A crosswise water passage at the stern of a small underwater vehicle houses a thruster with a propeller about 117 mm across, which pushes up to 45 N along the passage either way. From the passage's middle, positive toward the propeller, the thruster's three-vaned mount, 121.8 mm across, has M5 threads in its top vane at -17 and +7 mm and in each lower vane, 30° below horizontal, at -5 mm. A cable leaves forward at -59 mm through a 22 mm grommet, and a 4 mm oil hose leaves at the same station, 56° below horizontal aft. The passage hangs under a deck 65 mm above its axis, in 131 mm notches of two plates 85 mm either side of the middle, and the skin of the fairing, which tapers aft and rounds in below, comes as near as about 116 mm, low on the passage's aft side. One a year, for seawater.

A plain pipe does all of this. PVC pipe of 130 mm with a 4 mm wall touches the deck above, drops into the notches with 0.5 mm each side, and leaves a 122 mm bore. The vaned mount slides in with 0.1 mm all round, and the propeller's tips keep about 2.7 mm.

I saw it square at 224 mm, so the ends stand 112 mm from the middle and pass both plates. The price is a gap to the tapering skin, from about 4 mm low on the aft side to about 26 mm on the forward side, where some water will slip past. Mitred ends would close it better, at the cost of a more awkward cut.

Four 5.5 mm holes match the vanes. The top two also let the deck's screws reach the upper vane, so thrust goes straight into the frame. A 22 mm and a 10 mm hole pass cable and hose. PVC needs no coating in the sea, and the holes are drilled in a jig.

The model, in CadQuery:

```python
"""Stern tunnel. z runs along the passage toward the propeller, with the passage's middle at z = -35; x points forward, y up."""

import math
import cadquery as cq

POD_L = 114
GLAND_BACK = 20
VANE_ANGLES = (90, 210, 330)
VANE_SCREW_Z = (-52, -28)
VANE_MID = -40
POD_MID = -35
TUNNEL_D = 130
TUNNEL_WALL = 4
STERN_TUNNEL_L = 224
HOSE_ANGLE, HOSE_HOLE_D = 236, 10  # where a hose leaves its tunnel
VANE_SCREW_HOLE_D = 5.5
GROMMET_D = 22


def around(r, angle, z=0):
    return cq.Vector(r * math.cos(math.radians(angle)), r * math.sin(math.radians(angle)), z)


def vane_spots():
    """Screws on a tunnel: two into the upper vane, and one into each of the others."""
    return [(VANE_ANGLES[0], z) for z in VANE_SCREW_Z] + [(a, VANE_MID) for a in VANE_ANGLES[1:]]


def radial_bore(angle, z, d):
    """A cutter from the tunnel's axis out through one side of its wall."""
    plane = cq.Plane(origin=(0, 0, z), xDir=(0, 0, 1), normal=around(1, angle))
    return cq.Workplane(plane).circle(d / 2).extrude(TUNNEL_D)


result = (
    cq.Workplane("XY", origin=(0, 0, POD_MID - STERN_TUNNEL_L / 2))
    .circle(TUNNEL_D / 2)
    .circle(TUNNEL_D / 2 - TUNNEL_WALL)
    .extrude(STERN_TUNNEL_L)
)

for angle, z in vane_spots():
    result = result.cut(radial_bore(angle, z, VANE_SCREW_HOLE_D))

result = result.cut(radial_bore(0, GLAND_BACK - POD_L, GROMMET_D))
result = result.cut(radial_bore(HOSE_ANGLE, GLAND_BACK - POD_L, HOSE_HOLE_D))
```
